- Job: sit on the end of a loudspeaker's centre pole and carry induced current round it, to lower the inductance of the coil that moves outside.
- Datum: the pole's end face, z = 0, rearward negative.
- Pole: steel, 20 mm across, with a 1.2 mm radius at its edge.
- Gap plate: z = -1 to -5, 23 mm bore. Every bit of non-magnetic space here costs field.
- Coil: z = -6 to 0 at rest, moving 2 mm each way, on a bobbin of 21.5 mm bore.
- At least 0.25 mm must stay free inside the bobbin.
- Light duty: no outside load, some warmth from the coil.
- 5,000 a year.

The current needs a closed path of low resistance in very little radial room, so the part is a seamless cup of copper. It is blanked and drawn from 0.38 mm sheet, then tumbled.

Its bore is 20.12 mm, which leaves 0.06 mm all round for the bond. The outside is then 20.88 mm, 0.31 mm clear of the bobbin.

The wall runs back 8 mm. That is where the coil's rear end arrives at full inward travel, so copper faces the winding there too. A cup 8 mm deep and 21 mm across is shallow enough for one draw.

The closed end seats on the pole and sets the height without a gauge. The inside corner has a 1 mm radius, which clears the pole's 1.2 mm edge.

The part in CadQuery (millimetres):

```python
"""Pole cap."""

import cadquery as cq

POLE_D = 20
COPPER, POLE_CAP_H, POLE_CAP_R, POLE_CAP_PLAY = 0.38, 8, 1, 0.06

bore = POLE_D / 2 + POLE_CAP_PLAY
cap = (
    cq.Workplane("XZ")
    .moveTo(0, 0)
    .lineTo(bore - POLE_CAP_R, 0)
    .tangentArcPoint((bore, -POLE_CAP_R), relative=False)
    .lineTo(bore, -POLE_CAP_H)
    .lineTo(bore + COPPER, -POLE_CAP_H)
    .lineTo(bore + COPPER, -POLE_CAP_R)
    .tangentArcPoint((bore - POLE_CAP_R, COPPER), relative=False)
    .lineTo(0, COPPER)
    .close()
    .revolve(360, (0, 0, 0), (0, 1, 0))
)

result = cap
```
